A camera head hangs from a square vertical tube on a motion-control rig. This part closes the tube's lower end and takes the head. Positions are from the tube's axis and its end.

- Tube: 76.2 square outside, 69.85 inside. Countersunk M3 holes in front and back, 26 to either side, 7.5 above the end.
- Head: a round flange below, with eight M4 screws on a 68 circle, the first at 22.5°. They reach 9 up.
- Two 4 mm dowels stand 4 proud of the flange on the same circle, at 0° and 180°. Their distance may vary by 0.5.
- The head's motor, 55.3 over its corners, passes up into the tube.
- Load: 16 kg hanging, 8 N m of moment and 24 N m of peak torque.
- The head is exchanged often and must return to the same angle. Ten a year.

The head's screws need real thread depth and the tube needs a fitted plug, so this is milled from a 6061 block rather than cut from plate.

The lower part is 76.2 square, flush with the tube, and 12 thick. It holds eight M4 threads 10 deep, enough for 9 of screw. Above it a plug 69.55 square enters the tube for 15, with 0.3 of play and a small lead-in. Four M3 threads in its sides meet the tube's holes. Hanging weight puts 39 N on each, the moment up to 96 more when it acts across a corner, and the peak torque up to 172 sideways. That makes about 220 N on the worst of them, and an M3 of class 8.8 shears at some 2,000.

A 58 bore lets the motor through with 1.3 to spare all round, and leaves 3 between bore and M4 threads.

For the angle, one dowel enters a reamed hole, which places the head. The other enters a slot 5 long and 4.03 wide that points at the first. It fixes the angle but accepts the dowels' varying distance. Both are 4.5 deep, so the faces close first.

Screws and dowels also match half a turn round, so by themselves they would let the head go back 180° out. The foot therefore has a mark in the middle of its front, a drilled spot 2 wide and 1 deep, 6 above the head's face. The foot itself also fits the tube half a turn round, so it must go in with this mark to the tube's front. The flange's designer is asked for one to match: 2 wide and 1 deep in the front of the rim, midway between the dowels and 6 below the same face. The marks don't block a wrong fit, but with one spot right above the other the head is the right way round, and that shows before any screw goes in.

CAD program (CadQuery, mm):

```python
"""Drop foot. Its underside, which takes the head, is z = 0; the tube's end is at z = 12, and the front looks along -y."""

import cadquery as cq

ON = (True, True, False)
PITCH = {2.5: 0.45, 3: 0.5, 4: 0.7, 5: 0.8, 6: 1, 8: 1.25}
TAP_DRILL = {2.5: 2.05, 3: 2.5, 4: 3.3, 5: 4.2, 6: 5, 8: 6.8}
LEAD_IN = 0.5  # chamfer on seats and spigots
DOWEL_D = 4
DOWEL_OUT = 4
DOWEL_ROOM, DOWEL_SLOT_L, DOWEL_PLAY = DOWEL_OUT + 0.5, 5, 0.03  # depth of the hole and the slot that take a pair; the slot's length, and its play across
DROP = 76.2
DROP_WALL = 3.175
DROP_R = 4
PLUG_T, PLUG_SPIGOT, PLUG_BORE, PLUG_BOLT = 12, 15, 58, 26
HEAD_PCD = 68


def tapped(seats, size, depth):
    """Tapped holes to cut, from a workplane that looks into the piece. Threads are plain, at their major diameter."""
    thread = seats.circle(size / 2).extrude(depth)
    drilled = seats.circle(TAP_DRILL[size] / 2).extrude(depth + 3 * PITCH[size])
    return thread.union(drilled)


PLUG_W = DROP - 2 * DROP_WALL - 0.3

spigot = (
    cq.Workplane("XY", origin=(0, 0, PLUG_T))
    .box(PLUG_W, PLUG_W, PLUG_SPIGOT, centered=ON)
    .edges("|Z")
    .fillet(3)
    .faces(">Z")
    .edges()
    .chamfer(LEAD_IN)
)
foot = (
    cq.Workplane("XY")
    .box(DROP, DROP, PLUG_T, centered=ON)
    .edges("|Z")
    .fillet(DROP_R)
    .union(spigot)
    .cut(cq.Workplane("XY").circle(PLUG_BORE / 2).extrude(PLUG_T + PLUG_SPIGOT))
)

# the head's eight bolts
foot = foot.cut(tapped(cq.Workplane("XY").polarArray(HEAD_PCD / 2, 22.5, 360, 8), 4, 10))

# A reamed hole on the first dowel places the piece, and a slot on the second clocks it, whatever their distance
foot = foot.cut(cq.Workplane("XY").center(HEAD_PCD / 2, 0).circle(DOWEL_D / 2).extrude(DOWEL_ROOM))
foot = foot.cut(
    cq.Workplane("XY").center(-HEAD_PCD / 2, 0).slot2D(DOWEL_SLOT_L, DOWEL_D + DOWEL_PLAY).extrude(DOWEL_ROOM)
)

# a mark, since the head also fits half a turn round
foot = foot.cut(cq.Workplane("XZ", origin=(0, -DROP / 2, PLUG_T / 2)).circle(2 / 2).extrude(-1))

for side in (-1, 1):
    inward = cq.Plane(
        origin=(0, side * PLUG_W / 2, PLUG_T + PLUG_SPIGOT / 2), xDir=(1, 0, 0), normal=(0, -side, 0)
    )
    foot = foot.cut(tapped(cq.Workplane(inward).pushPoints([(-PLUG_BOLT, 0), (PLUG_BOLT, 0)]), 3, 8))

result = foot
```
